- Third support of a small two-wheeled toy, behind its drive wheels.
- Turns on a fixed steel pin, 1.2 mm across, whose axis lies 3.6 mm above the floor.
- Sits between two lugs 3.0 mm apart. The housing leaves a radius of about 4.1 mm round the pin.
- Rolls at about 150 mm/s. When the toy spins on the spot, it is dragged sideways.
- Carries about 0.2 N in use, and 16 N when a child presses on the toy's head.
- Table tops, dust, no maintenance. 300,000 a year.

At 150 mm/s a roller of 3.6 mm radius turns at about 400 rpm, dry, on a steel pin. Acetal runs on steel without grease and slides easily when dragged sideways, so it needs no separate bearing or tyre.

The tread is 2.4 mm wide with both edges rounded to 1.1 mm. Only a narrow crown touches the floor, and no sharp edge catches when the toy spins. The mould parts round that crown.

The bore is 1.4 mm, 0.2 mm over the pin, so dust doesn't jam it. A low boss of 0.15 mm on each side keeps the tread off the lugs and leaves 0.15 mm of play a side. Under 16 N the bore sees about 16 / (1.2 x 2.7) = 5 MPa. The gate lies in a notch 0.3 mm deep in one boss, so its stub can't rub.

CAD program (build123d, mm):

```python
"""Roller, drawn about z with the origin at its middle; in the toy this axis lies level, on the pin."""

from build123d import *

SEAM = 0.1  # gap between pin and bore, all round
PIN_D = 1.2
ROLLER_R = 3.6
ROLLER_WIDE = 2.4
GATE_SUNK = 0.3
GATE_WIDE = 0.8
GATES = {"idler": (1.25, 1), "output gear": (1.75, 3), "spider": (1.65, 2), "roller": (1.15, 1)}  # radius and number


def outline(points):
    """A face through (u, v) or (u, v, corner radius)."""
    with BuildSketch() as face:
        with BuildLine():
            Polyline(*[p[:2] for p in points], close=True)
        make_face()
        for u, v, radius in [p for p in points if len(p) > 2]:
            fillet(face.vertices().sort_by_distance((u, v, 0))[0], radius)
    return face.sketch


def block(x, y, z):
    (x0, x1), (y0, y1), (z0, z1) = sorted(x), sorted(y), sorted(z)
    return Solid.make_box(x1 - x0, y1 - y0, z1 - z0, Plane((x0, y0, z0)))


def revolved(profile):
    with BuildPart() as part:
        with BuildSketch(Plane.XZ):
            add(outline(profile))
        revolve(axis=Axis.Z)
    return part.part


def gate_notches(name, face, side=1):
    """In the upper (1) or lower (-1) end face, outward from the bore."""
    radius, count = GATES[name]
    notch = block((0, radius + 0.7 * GATE_WIDE), (-GATE_WIDE / 2, GATE_WIDE / 2), (face - side * GATE_SUNK, face + side))
    return [notch.rotate(Axis.Z, 360 * k / count) for k in range(count)]


bore, side = PIN_D / 2 + SEAM, ROLLER_WIDE / 2
with BuildPart() as part:
    add(revolved([(bore, -side - 0.15), (1.5, -side - 0.15), (1.7, -side), (ROLLER_R, -side, 1.1), (ROLLER_R, side, 1.1), (1.7, side), (1.5, side + 0.15), (bore, side + 0.15)]))
    add(gate_notches("roller", side + 0.15), mode=Mode.SUBTRACT)

result = part.part
```
